Needed 12,000 times a year, this is the outboard half of a small greased gearbox, and it lies against a metal tab. Measured from where the output axis crosses the joint plane (x to the nose, z outboard), it carries a 5.4 mm shaft under 19 N, the end of a 2 mm pin at x = -12.25 that reaches z = 10, and half of a motor 20 mm round and 15 mm over its flats, whose front is at x = -26 with a 6 mm boss 1.6 mm long and, ahead of it, a 5.7 mm pinion that goes in with the motor from the tail; gears turn inside, up to z = 7.95: round the shaft of 9.2 mm radius, round the pin of 9.2 mm up to z = 4.7 and of 4.15 mm above that. The tab's face is at z = 9.3; it is 2 mm thick and ends tailward at x = -28.5, with holes of 10.5 mm on the axis and 4.6 mm at the pin, and M3 screws in 3.4 mm holes at x = -20.6, y = ±8.75; the other half brings 1.6 mm pegs, 3 mm high, at (8.3, ±8.6) and holes for 2 mm tapping screws at (-22.9, ±5.1), and a strap's bar pulls tailward with about 2 N at x = -31, lying below z = 10.4.

The shape is full of bosses and seats, and 12,000 a year suits a mould. I use ABS with 1.2 mm walls, thinned to 1.05 mm over the motor's flats, and 0.6 degrees of draft.

The floor is at z = 8.1, which leaves 0.15 mm over the gears. A 0.4 mm collar lengthens the shaft's bore to 1.6 mm, so the bearing sees 19 / (5.4 × 1.6) = 2.2 MPa. The bore is 5.55 mm.

A closed 4 mm stud takes the pin's end and enters the tab's 4.6 mm hole with 0.3 mm to spare all round. The M3 screws locate the gearbox, to 0.2 mm in the tab and 0.05 mm in the cover's 3.1 mm holes. The pegs press into six-sided seats 1.5 mm across. They touch only on the flats, so the fit forgives scatter. The tapping screws' heads sit in pockets from z = 7.3, under the mounting face.

The strap's bar bears on a 5 mm wide hook with a 0.5 mm lip. An opening through the wall under the lip lets the mould's core form it without a slide.

The part in CadQuery (millimetres):

```python
"""Gearbox cover. The outboard half, which lies on the tab; its stud holds the pin's other end."""

from math import cos, radians, tan
import cadquery as cq

DRAFT = 0.6  # degrees, on moulded walls
LEAD_IN = 0.3  # chamfer on sockets, pegs and pins
NOSE_X, BACK_X, NECK_X = 11, -26, -38
BOX_W, BOX_Z, NOSE_R, EDGE_R, WALL = 22.6, 9.3, 4, 0.4, 1.2
FLOOR_Z = BOX_Z - WALL
NECK_R, NECK_Z = 11.2, 8.6
BOLT_X, BOLT_PITCH, BOLT_HOLE_D = -20.6, 17.5, 3.1
LUG_L, LUG_W, LUG_Z, LUG_HOLE_D = 4.6, 5, 1.3, 2.2
HOOK_X, HOOK_L, HOOK_W, HOOK_H = -31, 4.5, 5, 2.6
BARB_L, BARB_Z = 0.5, NECK_Z + 1.8  # the hook's lip, which keeps the strap's bar down
BLADE_L, BLADE_W, SHUT_OFF = 1, HOOK_W + 0.2, 4  # the opening under the lip, and its taper in degrees
STUD_D, STUD_H = 4, 1.8
COLLAR_D, COLLAR_H = 8, 0.4  # round the output bores
BOLT_BOSS_R, SCREW_BOSS_R, PEG_BOSS_R = 2.6, 2.1, 1.8
SCREW_X, SCREW_Y, SCREW_SEAT_Z = -22.9, 5.1, 7.3  # the motor's pinion passes between their bosses
SCREW_D = 2
SCREW_POCKET_D = 4.1
PEG_X, PEG_Y, PEG_D, PEG_H, PEG_SEAT = 8.3, 8.6, 1.6, 3, 1.5  # pressed into six-sided seats in the cover, they hold the nose shut
POCKET_X, POCKET_Y, POCKET_D = -24.1, 8.8, 1.5
PIN_D, PIN_L, PIN_FOOT_Z = 2, 18, -8  # ISO 2338 pin
PLAY = 0.2
JOURNAL_PLAY = 0.15
PIN_PLAY = 0.05
MOTOR_PLAY = 0.05  # a side, round the motor; the thin neck springs open for a large can
BOLTS = [(BOLT_X, side * BOLT_PITCH / 2) for side in (1, -1)]
SCREWS = [(SCREW_X, side * SCREW_Y) for side in (1, -1)]
PEGS = [(PEG_X, side * PEG_Y) for side in (1, -1)]
POCKETS = [(POCKET_X, side * POCKET_Y) for side in (1, -1)]
MODULE = 0.5
PINION_TEETH = 14
WHEEL_TEETH = 35
PIN_X = -MODULE * (PINION_TEETH + WHEEL_TEETH) / 2
SHAFT_D = 5.4
CAN_D = 20
CAN_FLATS = 15
FRONT_BOSS_D = 6
FRONT_BOSS_L = 1.6


def lean(height):
    """How far a drafted wall leans over that height."""
    return height * tan(radians(DRAFT))


def core_pin(d, depth):
    """A drafted pin standing on z = 0, of diameter d at its tip."""
    return cq.Solid.makeCone(d / 2 + lean(depth), d / 2, depth)


def across(x):
    """The plane square to the motor's axis at x."""
    return cq.Workplane("YZ", origin=(x, 0, 0))


def gear_room():
    """The room for the gears in one half. The bosses stand in its corners and are tied to both walls."""
    side = [
        (BACK_X + WALL, SCREW_Y - WALL),
        (SCREW_X, SCREW_Y - WALL),
        (SCREW_X + 1, SCREW_Y),
        (BOLT_X, BOLT_PITCH / 2),
        (BOLT_X, BOX_W / 2 - WALL),
        (PEG_X, BOX_W / 2 - WALL),
        (PEG_X, PEG_Y),
        (NOSE_X - WALL, PEG_Y),
    ]
    room = (
        cq.Workplane("XY")
        .polyline([(x, -y) for x, y in side] + side[::-1])
        .close()
        .extrude(FLOOR_Z, taper=DRAFT)
        .faces(">Z")
        .edges()
        .fillet(EDGE_R)
    )
    for centres, r in ((BOLTS, BOLT_BOSS_R), (SCREWS, SCREW_BOSS_R), (PEGS, PEG_BOSS_R)):
        boss = cq.Solid.makeCone(r, r + lean(FLOOR_Z), FLOOR_Z)
        room = room.pushPoints(centres).eachpoint(boss, combine="cut")
    return room


def neck(r, height, start, end):
    """Half a barrel on the motor's axis with a flat at that height; its ends are drafted."""
    return (
        cq.Workplane("XZ")
        .polyline([(start, 0), (end, 0), (end - lean(height), height), (start + lean(height), height)])
        .close()
        .extrude(BOX_W, both=True)
        .intersect(across(start - 1).circle(r).extrude(end - start + 2))
    )


def barb_opening():
    """Through the neck's wall and up to the hook's lip, whose underside the mould's core forms."""
    foot = CAN_FLATS / 2 - 1
    spread = (BARB_Z - foot) * tan(radians(SHUT_OFF))
    return (
        cq.Workplane("XY", origin=(HOOK_X, 0, foot))
        .moveTo((BLADE_L + spread) / 2, 0)
        .rect(BLADE_L + spread, BLADE_W + 2 * spread)
        .workplane(offset=BARB_Z - foot)
        .moveTo(BLADE_L / 2, 0)
        .rect(BLADE_L, BLADE_W)
        .loft(ruled=True)
    )


def housing_half():
    """What case and cover have in common, standing on the joint face."""
    plan = (
        cq.Sketch()
        .push([((NOSE_X + BACK_X) / 2, 0)])
        .rect(NOSE_X - BACK_X, BOX_W)
        .reset()
        .vertices(">X")
        .fillet(NOSE_R)
    )
    half = (
        cq.Workplane("XY")
        .placeSketch(plan)
        .extrude(BOX_Z, taper=DRAFT)
        .faces(">Z")
        .edges()
        .fillet(EDGE_R)
        .union(neck(NECK_R, NECK_Z, NECK_X, BACK_X + WALL / 2))
    )
    # nose lug
    lug = (
        cq.Workplane("XY", origin=(NOSE_X, 0, 0))
        .box(2 * LUG_L, LUG_W, LUG_Z, centered=(True, True, False))
        .edges("|Z")
        .fillet(0.6)
        .moveTo(LUG_L / 2, 0)
        .circle(LUG_HOLE_D / 2)
        .cutThruAll()
    )
    # the strap's hook, with its ramp toward the tail and its lip toward the nose
    hook = (
        cq.Workplane("XZ")
        .polyline([
            (HOOK_X - HOOK_L, NECK_Z),
            (HOOK_X + BARB_L, NECK_Z),
            (HOOK_X + BARB_L, NECK_Z + HOOK_H),
            (HOOK_X - BARB_L, NECK_Z + HOOK_H),
        ])
        .close()
        .extrude(HOOK_W / 2, both=True)
    )
    half = half.union(lug).union(hook).cut(barb_opening())
    # rooms for the gears and the size 130 motor
    half = (
        half.cut(gear_room())
        .cut(neck(CAN_D / 2 + MOTOR_PLAY, CAN_FLATS / 2 + MOTOR_PLAY, NECK_X - 1, BACK_X + lean(CAN_FLATS / 2)))
        .cut(across(BACK_X - 1).circle(FRONT_BOSS_D / 2 + MOTOR_PLAY).extrude(FRONT_BOSS_L + 1.2))
    )
    # output bearing and mounting holes
    half = (
        half.union(cq.Workplane("XY", origin=(0, 0, BOX_Z)).circle(COLLAR_D / 2).extrude(COLLAR_H))
        .moveTo(0, 0)
        .circle((SHAFT_D + JOURNAL_PLAY) / 2)
        .cutThruAll()
        .pushPoints(BOLTS)
        .eachpoint(core_pin(BOLT_HOLE_D, BOX_Z), combine="cut")
    )
    # the rear corners are cored out
    return half.pushPoints(POCKETS).eachpoint(core_pin(POCKET_D, FLOOR_Z), combine="cut")


stud = (
    cq.Workplane("XY", origin=(PIN_X, 0, BOX_Z))
    .circle(STUD_D / 2)
    .extrude(STUD_H)
    .faces(">Z")
    .edges()
    .chamfer(LEAD_IN)
)
cover = (
    housing_half()
    .union(stud)
    .moveTo(PIN_X, 0)
    .circle((PIN_D + PIN_PLAY) / 2)
    .cutBlind(PIN_FOOT_Z + PIN_L + PLAY)
    .edges(cq.selectors.NearestToPointSelector((PIN_X, 0, FLOOR_Z)))
    .chamfer(LEAD_IN)
)
# straight seats for the pegs, cored on toward the floor
cover = (
    cover.pushPoints(PEGS)
    .polygon(6, PEG_SEAT / cos(radians(30)))
    .cutBlind(PEG_H + LEAD_IN)
    .pushPoints(PEGS)
    .eachpoint(core_pin(PEG_D - LEAD_IN, FLOOR_Z - 1), combine="cut")
    .pushPoints(PEGS)
    .eachpoint(cq.Solid.makeCone(PEG_SEAT / 2 + LEAD_IN, PEG_SEAT / 2 - LEAD_IN, 2 * LEAD_IN), combine="cut")
)
# the screws' heads are sunk under the mounting face
screw_seat = cq.Solid.makeCone(
    SCREW_BOSS_R + 0.85,
    SCREW_BOSS_R + 0.9,
    FLOOR_Z - SCREW_SEAT_Z + WALL,
    pnt=cq.Vector(0, 0, SCREW_SEAT_Z - WALL),
)
screw_pocket = cq.Solid.makeCylinder(SCREW_POCKET_D / 2, BOX_Z, pnt=cq.Vector(0, 0, SCREW_SEAT_Z))
cover = (
    cover.pushPoints(SCREWS)
    .eachpoint(screw_seat, combine=True)
    .pushPoints(BOLTS)
    .eachpoint(core_pin(BOLT_HOLE_D, BOX_Z), combine="cut")
    .pushPoints(SCREWS)
    .eachpoint(core_pin(SCREW_D + PLAY, SCREW_SEAT_Z), combine="cut")
    .pushPoints(SCREWS)
    .eachpoint(screw_pocket, combine="cut")
)

result = cover
```
